- Links a sliding thigh sleeve to the powered knee of a right exoskeleton leg. Peak reaction 30 N m about the knee axis.
- Datum: knee axis and the housing's back plane; forward, up, outward.
- Sleeve bore: 42.6 x 24.6 mm, centred 43 forward and 14 outward, from 175 to 300 up. A rib 29 mm wide stands in from its outer wall, to 22 outward. Travel 80 mm upward.
- Latch plate: 30 x 137 x 2.5 mm, from 160 to 297 up, back at 19 outward; M3 screws 43 forward at 179 up, and 34 and 52 forward at 286 up. A 5 mm latch pin passes through it to 18.5 outward, at nine places 10 mm apart, from 211 up. A 4 mm stop screw enters from the rear, 183 up and 12 outward.
- Housing: 8 mm dowels 31 forward, at 54 and 104 up; M5 screws 21 and 41 forward, at 67 and 91 up.
- Output arm: 108 mm round hub, 1 to 7 inward, turning 120 degrees. Fingers must not reach its wearer's side. There six M4 screw heads stand 2.2 mm proud on a 30 mm circle, and a 12 mm spigot with the sensor's magnet runs along the knee axis to 16.5 inward.
- Angle sensor: 44 mm cap on the knee axis, seated 16 inward.
- Thigh strap: 50 mm webbing, 32 forward, 41 up, 28 inward. A grip plate, 14 x 32 x 2.5 mm, clamps it in its tunnel with two M3 screws from the wearer's side, 22 mm apart; a foam pad covers them.
- Indoors; 5 a year.

The sleeve lies outward of the housing's back, yet the neck must sit on the wearer's side of that back. The piece therefore cranks inward between a sliding bar and a foot. With a shield, a sensor seat and a strap tunnel on it as well, it would be several machined pieces. Powder-printed PA12 makes it one, and only the dowel holes are reamed.

The bar is 42 x 24 mm, 0.3 mm clear of the bore all round. At its lightening pockets and the latch plate's slot, 30 N m gives about 6 MPa. A groove in its rear side takes the stop screw and ends the travel. The sleeve's rib runs in the latch plate's slot, 0.5 mm clear of the plate.

The dowels stand 50 mm apart, so each passes 30 / 0.05 = 600 N. Seated 13 mm deep, they press the nylon with about 6 MPa. The M5 screws enter heat-set inserts.

A 3 mm shield covers the arm's hub with a 1 mm gap, and a thicker plate over it carries the sensor cap. A 42 mm recess, 2.5 mm deep, clears the arm's screw heads by 1.3 mm, and a 15 mm hole lets the spigot through to the sensor.

The model, in CadQuery:

```python
"""Neck right.

The origin is on the knee axis, in the housing's back plane: X to the rear, Y down, Z outward.
The neck is drawn as the left one, with Y up, and mirrored at the end.
"""

import math
import cadquery as cq

KNEE_AT = (43, -348)  # from the hip
THIGH_OUT = 80
PLAY = 0.3
LEAD_IN = 0.5
EDGE = 0.3  # lead-in of a reamed hole
PRINT_PRESS = 0.04
REAM_STOCK, REAM_RUN_OUT = 0.2, 0.6  # a blind reamed hole is drilled so much smaller and deeper
CLEAR = {2: 2.4, 2.5: 2.9, 3: 3.4, 4: 4.5, 5: 5.5}  # clearance holes
INSERT_LENGTH = {3: 4, 4: 6, 5: 7}
ENCODER_SCREW_R = 17.5
ENCODER_SCREWS = [(0, ENCODER_SCREW_R), (0, -ENCODER_SCREW_R)]
ENCODER_ROOM_D = 26.5
ENCODER_PILOT = (23, 1.2)
KNEE_LEAD_ANGLE = 75
BAR_W, BAR_Z, BAR_ROUND, BAR_TOP = 42, (2, 26), 5, -48
INDEX_Y = -137
INDEX_D = 5
INDEX_PITCH = 10
INDEX_PLATE_W = 30
INDEX_PLATE_Z = 19
INDEX_PLATE_Y = (-188, -51)
INDEX_SCREWS, SINK_M3 = [(-9, -62), (9, -62), (0, -169)], 6.7
KEEP_Y, KEEP_Z = -165, 12  # the screw that keeps the bar in
NECK_X, NECK_Z, NECK_FOOT, NECK_SHOULDER = (-52, -11), -23, 46, 164
NECK_SCREWS = [(x, y) for x in (-41, -21) for y in (67, 91)]
NECK_DOWEL, NECK_DOWELS, NECK_DOWEL_Z = (8, 20), [(-31, 54), (-31, 104)], 7  # they take the drive's reaction, and end so deep in the base
GUARD_R, GUARD_LOBE, GUARD_Z = 27, (0, 82, 6), (-16, -10.5)  # it carries the knee's encoder
SHIELD_Z, SHIELD_LOBES, SHIELD_RECESS_D, SHIELD_GAP = (-11, -8), [(10, 82, 6), (-40, 82, 6)], 42, 1  # the plate over the arm's hub and over the gap that the arm closes on the neck
HUB_R = 54
SPIGOT_D = 12
STRAP_T = 1.5
TUNNEL = (4.8, 52)
GRIP_SCREWS = [(0, -11), (0, 11)]
GRIP_SINK = 0.3
ANCHOR_BACK = 5  # from the strap to the face that takes the pad
STRAP_AT, STRAP_ANGLE = (-32, 41, -28), 2  # the lower thigh strap
AXIS = [(0, 0)]
INDEX_SPOTS = [(0, INDEX_Y + shift) for shift in range(0, THIGH_OUT + 1, INDEX_PITCH)]


def hole(d, z0, z1, spots=AXIS, lead=0):
    """The tool for a hole from z0 to z1, with a lead-in at z0."""
    places = cq.Workplane("XY", origin=(0, 0, z0)).pushPoints(spots)
    tool = places.circle(d / 2).extrude(z1 - z0)
    if lead:
        way = cq.Vector(0, 0, math.copysign(1, z1 - z0))
        cone = cq.Solid.makeCone(d / 2 + lead, d / 2, lead, cq.Vector(0, 0, 0), way)
        cones = (
            cq.Workplane("XY", origin=(0, 0, z0))
            .pushPoints(spots)
            .eachpoint(lambda at: cone.moved(at), True)
        )
        tool = tool.union(cones)
    return tool


def insert_hole(m, z, way, spots, deeper=1):
    """For a heat-set insert that goes in at z, and room for the screw's tip."""
    return hole(m + 1, z, z + way * INSERT_LENGTH[m], spots).union(
        hole(m + 0.4, z, z + way * (INSERT_LENGTH[m] + deeper), spots)
    )


def reamed_hole(d, z, way, depth, spots):
    return hole(d, z, z + way * depth, spots, EDGE).union(
        hole(round(d) - REAM_STOCK, z, z + way * (depth + REAM_RUN_OUT), spots)
    )


def block(xs, ys, zs):
    return cq.Workplane("XY", origin=(sum(xs) / 2, sum(ys) / 2, sum(zs) / 2)).box(
        abs(xs[1] - xs[0]), abs(ys[1] - ys[0]), abs(zs[1] - zs[0])
    )


def both(size):
    return -size / 2, size / 2


def heading(a, b):
    """The way of the tangent from circle a to circle b."""
    return math.atan2(b[1] - a[1], b[0] - a[0]) - math.asin((b[2] - a[2]) / math.hypot(b[0] - a[0], b[1] - a[1]))


def beside(circle, way):
    """Where a path round the circle heads that way."""
    return circle[0] + circle[2] * math.sin(way), circle[1] - circle[2] * math.cos(way)


def outline(work, circles):
    """A band laid counter-clockwise round circles (x, y, radius), drawn on the workplane."""
    ways = [heading(a, b) for a, b in zip(circles, circles[1:] + circles[:1])]
    for i, circle in enumerate(circles):
        a = ways[i - 1]
        b = a + (ways[i] - a) % (2 * math.pi)
        start = beside(circle, a)
        work = work.lineTo(*start) if i else work.moveTo(*start)
        work = work.threePointArc(beside(circle, (a + b) / 2), beside(circle, b))
    return work.close()


def rounded(y, xs, zs, r=BAR_ROUND):
    """A rectangle with rounded corners, across the neck at y; it extrudes toward -Y."""
    return outline(
        cq.Workplane("XZ", origin=(0, y, 0)),
        [(xs[0] + r, zs[0] + r, r), (xs[1] - r, zs[0] + r, r), (xs[1] - r, zs[1] - r, r), (xs[0] + r, zs[1] - r, r)],
    )


def plate(circles, zs):
    return outline(cq.Workplane("XY", origin=(0, 0, zs[0])), circles).extrude(zs[1] - zs[0])


def anchor(width, height, depth):
    """A block with a tunnel for the webbing and its grip plate."""
    sink = GRIP_SINK - ANCHOR_BACK
    return (
        block(both(width), both(height), (-ANCHOR_BACK, depth))
        .cut(block(both(width + 20), both(TUNNEL[1]), (-STRAP_T / 2, TUNNEL[0] - STRAP_T / 2)))
        # for the two screws that draw the grip plate onto the strap, from the wearer's side
        .cut(hole(SINK_M3, -ANCHOR_BACK - 1, sink, GRIP_SCREWS))
        .cut(hole(CLEAR[3], sink, 0, GRIP_SCREWS, (SINK_M3 - CLEAR[3]) / 2))
    )


def make_neck_left():
    middle, top = -KNEE_AT[0], BAR_TOP - KNEE_AT[1]
    bar = (middle - BAR_W / 2, middle + BAR_W / 2)
    # Sections down the crank: Y, from and to in X, from and to in Z.
    crank = [
        (NECK_SHOULDER, bar, BAR_Z),
        (154, (bar[0], bar[1] + 1), (-7, 26)),
        (145, (bar[0] + 2, bar[1] + 3), (-17, 24)),
        (137, (bar[0] + 6, bar[1] + 6), (-22, 15)),
        (129, (NECK_X[0] - 2, NECK_X[1] - 2), (NECK_Z, 2)),
        (120, NECK_X, (NECK_Z, 0)),
    ]
    guard = [
        (0, 0, GUARD_R),
        GUARD_LOBE,
        (NECK_X[0] + 12, GUARD_LOBE[1], 6),
        (NECK_X[0] + 3, NECK_FOOT + 4, 2),
        (NECK_X[0] + 14, 16, 11),
    ]

    neck = (
        rounded(top, bar, BAR_Z)
        .extrude(top - NECK_SHOULDER)
        .faces(">Y")
        .edges()
        .chamfer(1)
        .union(cq.Solid.makeLoft([rounded(*section).val() for section in crank]))
        .union(rounded(crank[-1][0], NECK_X, (NECK_Z, 0)).extrude(crank[-1][0] - NECK_FOOT))
        .cut(hole(2 * (HUB_R + SHIELD_GAP), SHIELD_Z[1], 0))
        .union(plate(guard, GUARD_Z))
        .union(plate([(0, 0, HUB_R), *SHIELD_LOBES], SHIELD_Z))
        .cut(hole(SHIELD_RECESS_D, SHIELD_Z[1], GUARD_Z[1]))
        .union(anchor(22, TUNNEL[1] + 8, 13).rotate((0, 0, 0), (0, 0, 1), STRAP_ANGLE).translate(STRAP_AT))
    )

    # pocket in the crank's front
    pocket = outline(cq.Workplane("YZ", origin=(bar[0] - 1, 0, 0)), [(153, 4, 2), (140, 5, 2), (142, -9, 2)])
    neck = neck.cut(pocket.extrude(10))

    # The bar's seat is cut in the hip's frame.
    neck = (
        neck.translate((KNEE_AT[0], KNEE_AT[1], 0))
        .cut(block(both(INDEX_PLATE_W + 0.6), (INDEX_PLATE_Y[0] - PLAY, BAR_TOP), (INDEX_PLATE_Z, BAR_Z[1] + 2)))
        .cut(hole(INDEX_D + 1, INDEX_PLATE_Z, INDEX_PLATE_Z - 2, INDEX_SPOTS))
        .cut(insert_hole(3, INDEX_PLATE_Z, -1, INDEX_SCREWS, 2.5))
        # the keep screw runs here
        .cut(block((BAR_W / 2 - 3, BAR_W / 2 + 1), (KEEP_Y - 2, KEEP_Y + THIGH_OUT + 2), (KEEP_Z - 2.4, KEEP_Z + 2.4)))
    )
    for y in range(-165, -70, 22):  # lightening pockets on the wearer's side
        neck = neck.cut(block(both(BAR_W - 16), (y - 9, y + 9), (BAR_Z[0], BAR_Z[0] + 8)))
    neck = neck.translate((-KNEE_AT[0], -KNEE_AT[1], 0))

    # The ring that centres an encoder cap on the guard
    ring = (
        cq.Workplane("XY", origin=(0, 0, GUARD_Z[0]))
        .circle((ENCODER_ROOM_D - 0.1) / 2)
        .circle(ENCODER_PILOT[0] / 2)
        .extrude(-ENCODER_PILOT[1])
    )
    return (
        neck.cut(insert_hole(5, 0, -1, NECK_SCREWS))
        .cut(reamed_hole(NECK_DOWEL[0] - PRINT_PRESS, 0, -1, NECK_DOWEL[1] - NECK_DOWEL_Z, NECK_DOWELS))
        .cut(hole(SPIGOT_D + 3, *GUARD_Z, lead=LEAD_IN))
        .union(ring)
        .cut(insert_hole(3, GUARD_Z[0], 1, ENCODER_SCREWS, 1.5).rotate((0, 0, 0), (0, 0, 1), KNEE_LEAD_ANGLE))
    )


result = make_neck_left().mirror("XZ", (0, 0, 0))
```
